Design the piston with rod for a double-acting gripper cylinder, 10 mm bore, air at 2.5 to 7 bar, at most 55 N. Measured from the cylinder floor, the rod cover's face is at 15 mm, with a 6 mm hole and a 6 × 9 rod seal; a 2.5 × 6 cross pin in the rod's end drives two lapped levers, 1.8 mm thick together, and travels from 25.55 to 27.95 mm. Behind the piston, a ring magnet and its M3 bolt take up 4.2 mm down to the floor at the closed end; in front sits a bumper ring 9 × 6.9 × 4.8. The piston's seal is 10 × 6.5 × 1.4, and the front air hole, 1 mm wide, is centred at 10.1 mm. The yearly quantity is 2,000.

Piston and rod are one turned piece of 303 stainless, which saves a joint and keeps both diameters true to each other. The rod is ground to 5.96 mm for its seal.

The head is 9.92 mm across and 3.6 mm long, just enough for a groove of 6.5 × 1.6 mm with a land on each side. At the end of the opening stroke its front edge would cover more than half of the air hole, so a 0.6 mm ramp there keeps a way open for the closing air.

A 7 mm step grips the bumper. It is 4.4 mm long against the bumper's 4.8, so the TPU squashes by 0.4 mm at most before metal meets.

The rod's end has a 1.9 mm slot for the levers and a 2.48 mm hole that holds the pin by a press fit. About 7 mm² of steel remains beside the hole, so 55 N gives only 8 MPa. The rear is tapped M3, 5.6 mm deep.

The part in build123d (millimetres):

```python
"""Piston, measured from its rear face, with z toward the rod's end. At the closed end this face stands 4.2 mm from the cylinder floor."""

import math
from build123d import *

TAPS = {1.2: (0.25, 0.95), 1.6: (0.35, 1.25), 2.5: (0.45, 2.05), 3: (0.5, 2.5), 4: (0.7, 3.3), 5: (0.8, 4.2)}  # pitch, tap drill
DRILL_POINT = 140
MOUTH = 0.2  # chamfer at the mouth of a tapped or reamed hole
LEAD_IN = 0.3
PIN_PRESS = 0.02
PISTON_D, PISTON_L, PISTON_GROOVE_D, PISTON_GROOVE_W, PISTON_LAND, PISTON_RAMP = 9.92, 3.6, 6.5, 1.6, 0.7, 0.6  # the ramp on its front edge keeps the front air hole open at the stroke's end
PISTON_SEAL_Z = PISTON_LAND + PISTON_GROOVE_W / 2
PISTON_STEP_D, PISTON_STEP_END, ROD_D, ROD_END = 7, 8, 5.96, 23.4  # the step lets the bumper squash by 0.4 at most
ROD_SLOT_W = 1.9
ROD_SLOT_DEEP = 5.3
CENTRE_PIN_D = 2.5
CENTRE_PIN_Z = 21.35
PISTON_TAP_DEEP = 5.6
HIGH = (Align.CENTER, Align.CENTER, Align.MAX)
FAR = (0, 90, 0)
BACK = (180, 0, 0)


def point_length(d):
    return d / 2 / math.tan(math.radians(DRILL_POINT / 2))


def drill_depth(m, depth):
    """Depth of the tap drill's full diameter under a thread of that depth."""
    return depth + 1.6 * TAPS[m][0]


def outline(points, plane=Plane.XY):
    """A face through (u, v) points; a third number rounds that corner."""
    with BuildSketch() as face:
        with BuildLine():
            Polyline([p[:2] for p in points], close=True)
        make_face()
        for u, v, radius in (p for p in points if len(p) > 2):
            fillet(face.vertices().sort_by_distance((u, v, 0))[0], radius)
    return plane * face.sketch.face()


def turned(points):
    """A solid of revolution about z from (radius, z) points."""
    return Solid.revolve(outline(points, Plane.XZ), 360, Axis.Z)


def tapped(m, depth, mouth=MOUTH):
    """A blind tapped hole down from z = 0."""
    core, deep = TAPS[m][1], drill_depth(m, depth)
    rim = [(m / 2 + mouth, 0), (m / 2, -mouth)] if mouth else [(m / 2, 0)]
    return turned([(0, 0), *rim, (m / 2, -depth), (core / 2, -depth), (core / 2, -deep), (0, -deep - point_length(core))])


def groove(bore, d, z, width):
    """The four corners of a groove in a bore or on a shaft, in rising z."""
    return [(bore / 2, z - width / 2), (d / 2, z - width / 2), (d / 2, z + width / 2), (bore / 2, z + width / 2)]


def piston_profile(stock=0):
    """With that stock for grinding on the rod."""
    r, rod = PISTON_D / 2, ROD_D / 2 + stock
    return [(r - MOUTH, 0), (r, MOUTH), *groove(PISTON_D, PISTON_GROOVE_D, PISTON_SEAL_Z, PISTON_GROOVE_W), (r, PISTON_L - PISTON_RAMP), (r - MOUTH, PISTON_L),
            (PISTON_STEP_D / 2, PISTON_L), (PISTON_STEP_D / 2, PISTON_STEP_END - MOUTH), (PISTON_STEP_D / 2 - MOUTH, PISTON_STEP_END), (rod, PISTON_STEP_END), (rod, ROD_END - 0.5), (ROD_D / 2 - LEAD_IN, ROD_END)]


with BuildPart() as piston:
    add(turned([(0, 0), *piston_profile(), (0, ROD_END)]))
    with Locations(Rot(*BACK)):
        add(tapped(3, PISTON_TAP_DEEP), mode=Mode.SUBTRACT)
    with Locations((0, 0, ROD_END)):
        Box(ROD_SLOT_W, PISTON_D, ROD_SLOT_DEEP, align=HIGH, mode=Mode.SUBTRACT)
    with Locations(Location((0, 0, CENTRE_PIN_Z), FAR)):
        Hole((CENTRE_PIN_D - PIN_PRESS) / 2, ROD_D)

result = piston.part
```
